Please design the core of a slipping clutch that protects a robot's flipper drive. It passes up to 320 N m to a 25 mm shaft through a key 8 wide and 50 long. Take the gear's inner face as datum, outward positive. The gear is 18 wide, bored 40, and turns on this piece when the clutch slips. A friction lining 80 × 40.4 × 3 lies on each side of it; the outer one needs a face to press on. Inside follow a 4 mm presser plate, two disc springs giving 12.8 kN, a tab washer and a KM 8 nut (M40 × 1.5), ending at -22.7. The presser must turn with this piece by three lugs 8.4 across, centred at radius 20.5. An encoder ring, 36 bore and 6 wide, sits from -30 to -24. The key lies from -20 to 30. It runs dry. 120 a year.

The key sets the material. At 320 N m it carries 25.6 kN; over 42 straight and 3 high in the hub that is 203 MPa. Aluminium is out, so I turn the hub from 42CrMo4. It is 61 long and covers the whole key.

A flange 80 across and 10 thick backs the outer lining. The gear runs on a seat of 39.96. The M40 × 1.5 thread starts behind a relief groove and ends at the encoder ring's seat of 35.96.

Three milled flutes, 9 across at radius 20.5, run in from the tail to just past the presser. They drive its lugs with 0.3 all round, and one takes the washer's tab. They leave 3.5 of wall over the bore, and stand at 60°, 180° and 300° to miss the keyway. An M5 set screw through the flange bears on the key and stops the hub sliding.

CAD program (CadQuery, mm):

```python
"""Clutch hub. z = 0 is the gear's inner face; the nut runs on M40 x 1.5."""

import math
import cadquery as cq

SHAFT_D = 25
GEAR_W = 18
CLUTCH_D = 80
LINING_T = 3
PRESSER_T = 4
CLUTCH_TAIL = 30
FLUTE_D, FLUTE_R, FLUTES = 9, 20.5, (60, 180, 300)  # they turn the presser and the tab washer with the hub
RING_W = 6
SLIP = 0.04  # taken off a shaft or spigot that slides into its bore


def polar(radius, angle):
    return radius * math.cos(math.radians(angle)), radius * math.sin(math.radians(angle))


def keyway(width, reach):
    """DIN 6885 keyway right through a hub, on the +x side."""
    return cq.Workplane("XY").box(reach, width, 400, centered=(False, True, True))


CLUTCH_FLANGE = GEAR_W + LINING_T
CLUTCH_THREAD = (-LINING_T - PRESSER_T - 2, RING_W - CLUTCH_TAIL)

top, (start, end), seat = CLUTCH_FLANGE + 10, CLUTCH_THREAD, 40 - SLIP

hub = (
    cq.Workplane("XZ")
    .polyline([
        (SHAFT_D / 2, -CLUTCH_TAIL),
        ((36 - SLIP) / 2, -CLUTCH_TAIL),
        ((36 - SLIP) / 2, end),
        (seat / 2 - 1, end),
        (seat / 2, end + 1),
        (seat / 2, start),
        (37.6 / 2, start),
        (37.6 / 2, start + 3),
        (seat / 2, start + 3),
        (seat / 2, CLUTCH_FLANGE),
        (CLUTCH_D / 2, CLUTCH_FLANGE),
        (CLUTCH_D / 2, top),
        (SHAFT_D / 2, top),
    ])
    .close()
    .revolve(360, (0, 0, 0), (0, 1, 0))
    .faces("<Z").edges().chamfer(0.5)
    .faces(">Z").edges(cq.selectors.RadiusNthSelector(-1)).chamfer(2)
    .faces(">Z").edges(cq.selectors.RadiusNthSelector(0)).chamfer(0.5)
)

flutes = (
    cq.Workplane("XY", origin=(0, 0, -CLUTCH_TAIL))
    .pushPoints([polar(FLUTE_R, a) for a in FLUTES])
    .circle(FLUTE_D / 2)
    .extrude(CLUTCH_TAIL - LINING_T + 1)
)
radial_hole = (
    cq.Workplane("YZ", origin=(CLUTCH_D / 2, 0, CLUTCH_FLANGE + 4.5))
    .circle(5 / 2)
    .extrude(-26)
)

result = hub.cut(keyway(8, 15.8)).cut(flutes).cut(radial_hole)
```
